- Carries one end of a gantry's cross beam on a moving foot.
- Datum: the foot's top (height 0), the bracket's centreline and the beam's back.
- Beam: flat back, 120 mm high, standing on the foot. M6 threads, 13 mm deep, at ±25 mm across, heights 10 and 110; screws come from behind.
- Foot: M5 screws rise 6 mm behind the beam's back, at 0 and ±41 mm across. Two 4 mm pins stand 6 mm high on the same line at ±12 mm.
- Two ribs support the part from behind at ±41 mm, with M5 threads at heights 32 and 91.
- A cable chain's bracket needs M3 threads at ±51 mm, heights 84 and 104.
- Load: 650 N down, and 200 N·m tipping the beam forward.
- Metal dust. 200 a year.

This is a flat plate with holes from two directions, so I mill it from 12 mm 6061-T6. The foot's screws lie 6 mm behind the beam, which puts them in the middle of the lower edge.

At 110 × 120 mm it backs the beam's whole height. Tipping about the lower edge loads each upper beam screw with 200 / 0.11 / 2 = 910 N, light for M6.

The rib screws must go in from the beam's side. Their heads are sunk 5.5 mm so that the beam still lies flat, which leaves 6.5 mm of plate under each.

The 6.6 mm beam holes allow the beam to be aligned before tightening. The pin holes in the lower edge are reamed 0.03 mm over size and 6.5 mm deep: they slip over the pins and fix the plate's place on the foot. The M5 threads beside them are 12 mm deep.

CAD program (CadQuery, mm):

```python
"""Bracket upright. y = 0 on the foot; the beam lies against its face z = STOCK_T."""

import cadquery as cq

PITCH = {3: 0.5, 4: 0.7, 5: 0.8, 6: 1}
TAP_DRILL = {3: 2.5, 4: 3.3, 5: 4.2, 6: 5}
CLEARANCE = {3: 3.4, 4: 4.5, 5: 5.5, 6: 6.6}
COUNTERBORE = {3: 6.5, 4: 8, 5: 9.5, 6: 11}
RUN_OUT = 3  # pitches of tap drill under a blind thread
REAM_STOCK, REAM_RUN_OUT = 0.2, 1
BRACKET_BOLT_X = 25
WIDTH = 120
MOUNT_Y = 50
DOWEL = 4
DOWEL_DEEP = 6.5
DOWEL_SLIP = 0.03  # the hole that slips over a dowel is reamed this much over its size
STOCK_T = 12
SINK_M5 = 5.5
BRACKET_W = 110
UPRIGHT_BOLTS_X, UPRIGHT_DOWELS_X, BRACKET_THREAD = (-41, 0, 41), (-12, 12), 12
RIB_X = 41
RIB_BOLTS_Z = (32, 91)
CHAIN_HOLES = [(x, z) for x in (-51, 51) for z in (84, 104)]  # M3, for a drag chain bracket
BEAM_BOLTS = [(x, WIDTH / 2 + z) for x in (-BRACKET_BOLT_X, BRACKET_BOLT_X) for z in (-MOUNT_Y, MOUNT_Y)]


def tapped(body, points, size, depth):
    body = body.pushPoints(points).hole(size, depth)
    return body.pushPoints(points).hole(TAP_DRILL[size], depth + RUN_OUT * PITCH[size])


def reamed(body, points, d, depth):
    body = body.pushPoints(points).hole(d, depth)
    return body.pushPoints(points).hole(round(d - REAM_STOCK, 1), depth + REAM_RUN_OUT)


RIB_BOLTS = [(x, z) for x in (-RIB_X, RIB_X) for z in RIB_BOLTS_Z]

upright = (
    cq.Workplane("XY")
    .box(BRACKET_W, WIDTH, STOCK_T, centered=(True, False, False))
    .faces(">Z")
    .workplane(origin=(0, 0, STOCK_T))
    .pushPoints(BEAM_BOLTS)
    .hole(CLEARANCE[6])
    .pushPoints(RIB_BOLTS)
    .cboreHole(CLEARANCE[5], COUNTERBORE[5], SINK_M5)
    .pushPoints(CHAIN_HOLES)
    .hole(3)
)

upright = upright.faces("<Y").workplane(origin=(0, 0, STOCK_T / 2))
upright = tapped(upright, [(x, 0) for x in UPRIGHT_BOLTS_X], 5, BRACKET_THREAD)
upright = reamed(upright, [(x, 0) for x in UPRIGHT_DOWELS_X], DOWEL + DOWEL_SLIP, DOWEL_DEEP)

result = upright
```
